This is the rear half of a hollow float that rights a pool cleaner. The whole float should lift about 2 N and stay dry inside at 3 m depth. Datum: the pivot axis, with x toward the float's tip, y across and z to the front.

Two legs straddle the cleaner and turn on 10 mm journals. Each leg has the space between a collar ending at y = 45.7 and a cap's head at y = 56.3. The fork between the legs must stay open up to x = 80, and in the middle up to x = 110.

The front half meets this one, for good and airtight, on a curve through x, z = 38, 10.5; 94, 20.3; 148, 13.5 and 196, 4.5. It carries no pivots, so both belong here, clear of that joint.

Owners lift the cleaner by the float: 60 N, shared by the two pivots. It lives in chlorinated water and sun. Quantity: 20,000 a year.

HDPE is lighter than water, bears chlorine and welds well, so I injection mould this half and hot-plate weld it to the front one. Plain HDPE turns brittle in the sun, so both halves need a UV-stabilised grade. The rim carries a bead 1.7 mm wide along the sides, set back 1.1 mm from the outside and standing 0.9 mm proud. The hot plate melts 0.5 mm of the bead, and the step round it takes the flash. A step only as deep as the melt would be shut once 0.5 mm has melted, and the outer half of the melt, 1.7 × 0.5 / 2 = 0.43 mm² from each rim, would be squeezed out. At 0.9 mm deep the step keeps 1.1 × 0.4 = 0.44 mm² open on each rim, which is just enough. At the tip the wall is 3.6 mm, so with the same setback the bead would be about 2.5 mm wide and squeeze out 2.5 × 0.5 / 2 = 0.63 mm², too much for that step. There the bead is set back 1.9 mm, which makes it about 1.7 mm wide, as along the sides. The front half needs the same 0.9 mm step and the same 1.9 mm at its tip, and I ask its designer for both.

Both eyes are whole rings in this half, 20 mm across with a 10.6 mm bore, so no pivot load crosses the weld. In front of the joint their tip side is cut off at x = 7.4 to clear the front half, which leaves only 2.1 mm beside the bore. So I count on the rear side of each ring alone, as a hook. At 30 N it sees 30 / (4.7 × 9.3) = 0.7 MPa of pull and 1.26 × 30 × 7.65 / (9.3 × 4.7² / 6) = 8.4 MPa of bending, 9.1 MPa in all; the 1.26 is for the tight curve, which raises the stress at the bore. HDPE yields at about 25 MPa, so the eyes hold. After draft the legs are at most 9.6 mm wide at the eyes, which leaves about 0.5 mm of play at each side.

The air room runs down both legs to the eyes. Side walls are 2.8 mm, down to about 2.2 mm at the corners of the fork and 1.8 mm under the nicks, and the broad face is 3.6 mm. Two ribs in the head reach the joint and meet those of the front half, so that the faces prop each other against 0.3 bar.

The part in FreeCAD (millimetres):

```python
"""Float back."""

import math
import FreeCAD as App
import Part
from FreeCAD import Vector

SIDES = (-1, 1)
WELD_MELT = 0.5               # welded pieces are drawn as moulded: each land has this much stock, which the hot plate takes off
CAP_JOURNAL_D = 10
FLOAT_Y, FORK_Y, FORK_X, FORK_ARCH = 56, 46, 114, 30
FLOAT_FACE_T, FLOAT_WALL = 3.6, 2.8                               # they leave about 2.3 N of lift
FLOAT_DRAFT = 0.6
FLOAT_TAPER = (90, 220, 8)    # the head narrows from, to, by
EYE_R, EYE_BORE_D, EYE_END = 10, CAP_JOURNAL_D + 0.6, 7.4         # both eyes are whole in the back shell, clear of the weld
FLOAT_CROWN, FLOAT_TIP_ARCH = 8.5, 7
FLOAT_GATE_X = 205.1          # a small flat at the tip takes the gates
FLOAT_SIDE = [(0, EYE_R, 0, 0), (15, 12, 0.1, 0), (38, 17, 0.6, 0), (66, 22, 1, 0), (94, 25, 1, 0), (120, 23, 1, 0),
              (148, 18, 1, 0), (163, 15.5, 1, 0), (179, 12.5, 0.95, 0), (188.5, 10.3, 0.7, 0.6), (195.5, 8.2, 0.3, 1), (198.5, 4.5, 0, 1),
              (196, -0.5, 0, 1), (189.5, -7, 0, 0.8), (179, -13.5, 0, 0.5), (165, -18.5, 0, 0.2), (154, -17.5, 0, 0), (142, -11, 0, 0),
              (130, -3.5, 0, 0), (114, 2.5, 0, 0), (94, 4.5, 0, 0), (66, 3.5, 0, 0), (38, 0, 0, 0), (16, -6.5, 0, 0), (0, -EYE_R, 0, 0)]
FLOAT_SEAM = [(12, 0), (38, 10.5), (66, 17.2), (94, 20.3), (120, 18.4), (148, 13.5), (179, 7.8), (196, 4.5)]    # hot-plate weld
NOTCHES, NOTCH_W, NOTCH_DEPTH, NOTCH_SIDE, NOTCH_FRONT = FLOAT_SIDE[6:9], 2.2, 1, 15, 26
FLASH_TRAP = (1.1, WELD_MELT + 0.4)                               # each rim stands back round its weld bead, and what the melt leaves of the depth takes the flash: width, depth
PROP_X, PROP_Y, PROP_SIZE = 160, 20, (16, 2.2)


def slope(degrees):
    return math.tan(math.radians(degrees))


def lofted(sections, ruled=False):
    return Part.makeLoft(sections, True, ruled)


def polygon(points):
    return Part.makePolygon(points + [points[0]])


def outline(points):
    return Part.Face(polygon(points))


def half_space(point, normal):
    """All that lies beyond a plane, on the side its normal points to."""
    box = Part.makeBox(600, 600, 600, Vector(-300, -300, 0))
    box.Placement = App.Placement(point, App.Rotation(Vector(0, 0, 1), normal))
    return box


def spline(points, ways, stations):
    """A cubic spline that passes the points at the stations, with the two ways as its end derivatives."""
    knots = [stations[0]] + stations + [stations[-1]]
    rows = [(points[0] + ways[0] * ((stations[1] - stations[0]) / 3), 0)]
    for t0, t1, t2, t3, t4, point in zip(knots, knots[1:], knots[2:], knots[3:], knots[4:], points[1:-1]):
        before = (t3 - t2) ** 2 / ((t3 - t0) * (t3 - t1))
        after = (t2 - t1) ** 2 / ((t4 - t1) * (t3 - t1))
        rest, share = rows[-1]
        pivot = 1 - before - after - before * share
        rows.append(((point - rest * before) * (1 / pivot), after / pivot))
    poles = [points[-1], points[-1] - ways[1] * ((stations[-1] - stations[-2]) / 3)]
    for rest, share in reversed(rows):
        poles.append(rest - poles[-1] * share)
    poles.append(points[0])
    poles.reverse()
    curve = Part.BSplineCurve()
    curve.buildFromPolesMultsKnots(poles, [4] + [1] * (len(points) - 2) + [4], stations, False, 3)
    return curve.toShape()


def float_form(inset):
    """The float without its fork, crowned across its front and arched at its tip."""
    stations = [0.0]
    for a, b in zip(FLOAT_SIDE, FLOAT_SIDE[1:]):
        stations.append(stations[-1] + math.dist(a[:2], b[:2]))
    ways = [Vector(1, 0, 0), Vector(-1, 0, 0)]
    sections = []
    for y in (-FLOAT_Y - 2, 0, FLOAT_Y + 2):
        share = 1 - (y / FLOAT_Y) ** 2
        points = [Vector(x + arch * share * FLOAT_TIP_ARCH, y, z + crown * share * FLOAT_CROWN) for x, z, crown, arch in FLOAT_SIDE]
        side = spline(points, ways, stations)
        if inset:
            points = [p + side.tangentAt(t).cross(Vector(0, -inset, 0)) for p, t in zip(points, stations)]
            side = spline(points, ways, stations)
        eye = Part.Arc(points[-1], Vector(inset - EYE_R, y, 0), points[0]).toShape()
        sections.append(Part.Wire([side, eye]))
    return lofted(sections)


def float_half_width(x):
    start, end, taper = FLOAT_TAPER
    return FLOAT_Y - taper * (max(x - start, 0) / (end - start)) ** 2


def bezier(points):
    curve = Part.BezierCurve()
    curve.setPoles(points)
    return curve.toShape()


def float_plan(way, inset=0):
    """The forked outline, with draft toward the front (1) or the back (-1)."""
    start, end, taper = FLOAT_TAPER
    sections = []
    for z in (-25, 40):
        shrink = inset + way * (z - 10) * slope(FLOAT_DRAFT) + 0.1
        out, fork, arch = FLOAT_Y - shrink, FORK_Y + shrink, FORK_X - FORK_ARCH
        edges = []
        for side in SIDES:
            edges += Part.makePolygon([Vector(arch, side * fork, z), Vector(-20, side * fork, z),
                                       Vector(-20, side * out, z), Vector(start, side * out, z)]).Edges
            edges.append(bezier([Vector(start, side * out, z), Vector((start + end) / 2, side * out, z), Vector(end, side * (out - taper), z)]))
            edges.append(bezier([Vector(arch, side * fork, z), Vector(arch + 0.55 * FORK_ARCH, side * fork, z),
                                 Vector(FORK_X + shrink, 0.55 * side * fork, z), Vector(FORK_X + shrink, 0, z)]))
        edges.append(Part.LineSegment(Vector(end, taper - out, z), Vector(end, out - taper, z)).toShape())
        sections.append(Part.Wire(Part.sortEdges(edges)[0]))
    return lofted(sections, ruled=True)


def float_side(way, past=0, reach=70):
    """All that lies in front of the weld seam (1) or behind it (-1), and so far past it."""
    y = -FLOAT_Y - 40
    seam = [Vector(x, y, z - way * past) for x, z in FLOAT_SEAM]
    first, last = seam[0], seam[-1]
    curve = Part.BSplineCurve()
    curve.interpolate(Points=seam, InitialTangent=Vector(1, 0, 0), FinalTangent=Vector(1, 0, 0))
    rest = Part.makePolygon([last, Vector(250, y, last.z), Vector(250, y, way * reach),
                             Vector(-50, y, way * reach), Vector(-50, y, first.z), first])
    return Part.Face(Part.Wire([curve.toShape()] + rest.Edges)).extrude(Vector(0, -2 * y, 0))


def float_notches(side):
    """Three nicks across a front edge."""
    cutters = []
    for x, z, crown, _ in NOTCHES:
        front = lambda y: z + crown * FLOAT_CROWN * (1 - (y / FLOAT_Y) ** 2)
        edge = float_half_width(x) - 0.2
        tip, half_way, low = edge - NOTCH_FRONT, edge - NOTCH_FRONT / 2, front(edge) - NOTCH_SIDE
        nick = [(FLOAT_Y + 3, low), (edge - NOTCH_DEPTH * 0.6, low + 1), (edge - NOTCH_DEPTH, front(edge) - NOTCH_DEPTH * 0.7),
                (half_way, front(half_way) - NOTCH_DEPTH * 0.8), (tip, front(tip) - 0.3), (tip - 1, front(tip) + 2), (FLOAT_Y + 3, front(tip) + 2)]
        cutters.append(outline([Vector(x - NOTCH_W / 2, side * y, h) for y, h in nick]).extrude(Vector(NOTCH_W, 0, 0)))
    return cutters


def float_props(way):
    """Two ribs prop the head against the water's pressure."""
    form, half = float_form(FLOAT_FACE_T / 2), float_side(way)
    base = FLOAT_SEAM[-3][1] - 2 - 3 * way
    props = []
    for side in SIDES:
        sections = []
        for height in (0, 40):
            dx, dy = (size / 2 + height * slope(FLOAT_DRAFT) for size in PROP_SIZE)
            sections.append(polygon([Vector(PROP_X + i * dx, side * PROP_Y + j * dy, base + way * height)
                                     for i, j in ((-1, -1), (1, -1), (1, 1), (-1, 1))]))
        props.append(lofted(sections, ruled=True).common(form).common(half))
    return props


def leg_end(x, way):
    """All beyond a plane across the legs, with draft for that shell's core."""
    return half_space(Vector(x, 0, 0), Vector(1, 0, -way * slope(1)))


def weld_land(way):
    """The bead on the rim that meets the hot plate, which melts it down by WELD_MELT."""
    land = float_form(FLASH_TRAP[0] + FLOAT_FACE_T - FLOAT_WALL)    # further back at the tip, whose wall is thicker: the bead stays as wide as along the sides
    land = land.common(float_plan(way, FLASH_TRAP[0]))
    land = land.common(leg_end(EYE_END + 1.4, way))
    return land.common(float_side(way))


def eye_crowns():
    """The front halves of the two eyes."""
    crown = Part.makeCylinder(EYE_R - 0.05, 2 * FLOAT_Y, Vector(0, -FLOAT_Y, 0), Vector(0, 1, 0))
    corner = outline([Vector(x, -FLOAT_Y, z) for x, z in ((0, 0), (EYE_END, 0), (EYE_END - 0.2, EYE_R + 0.6), (0, EYE_R - 0.05))])
    crown = crown.fuse(corner.extrude(Vector(0, 2 * FLOAT_Y, 0))).removeSplitter()
    crown = crown.common(Part.makeBox(EYE_END + 20, 2 * FLOAT_Y, 21, Vector(-20, -FLOAT_Y, -1)))
    return crown.common(float_plan(1, 0.3))


def float_eyes():
    return Part.makeCylinder(EYE_BORE_D / 2, 2 * FLOAT_Y + 4, Vector(0, -FLOAT_Y - 2, 0), Vector(0, 1, 0))


def float_room(way):
    """The sealed air room, which runs down both legs to the eyes."""
    room = float_form(FLOAT_FACE_T).common(float_plan(way, FLOAT_WALL))
    return room.common(leg_end(EYE_END + 0.3 + FLOAT_WALL, way))


def float_blank(way):
    """The outside of the float, before its nicks."""
    blank = float_form(0).common(float_plan(way))
    blank = blank.common(half_space(Vector(FLOAT_GATE_X, 0, FLOAT_SEAM[-1][1]), Vector(-1, 0, -way * slope(1))))
    if way > 0:
        blank = blank.common(leg_end(EYE_END + 0.3, way))
    return blank


def float_skin(way):
    skin = float_blank(way)
    for side in SIDES:
        for notch in float_notches(side):
            skin = skin.cut(notch)
    return skin


def float_shell(way):
    shell = float_skin(way).common(float_side(way, -FLASH_TRAP[1]))
    shell = shell.fuse(weld_land(way)).removeSplitter()
    shell = shell.cut(float_room(way))
    for prop in float_props(way):
        shell = shell.fuse(prop)
    if way < 0:
        shell = shell.fuse(eye_crowns()).removeSplitter()
        shell = shell.cut(float_eyes())
    return shell.removeSplitter()


def make_float_back():
    return float_shell(-1)


result = make_float_back()
Part.show(result)
```
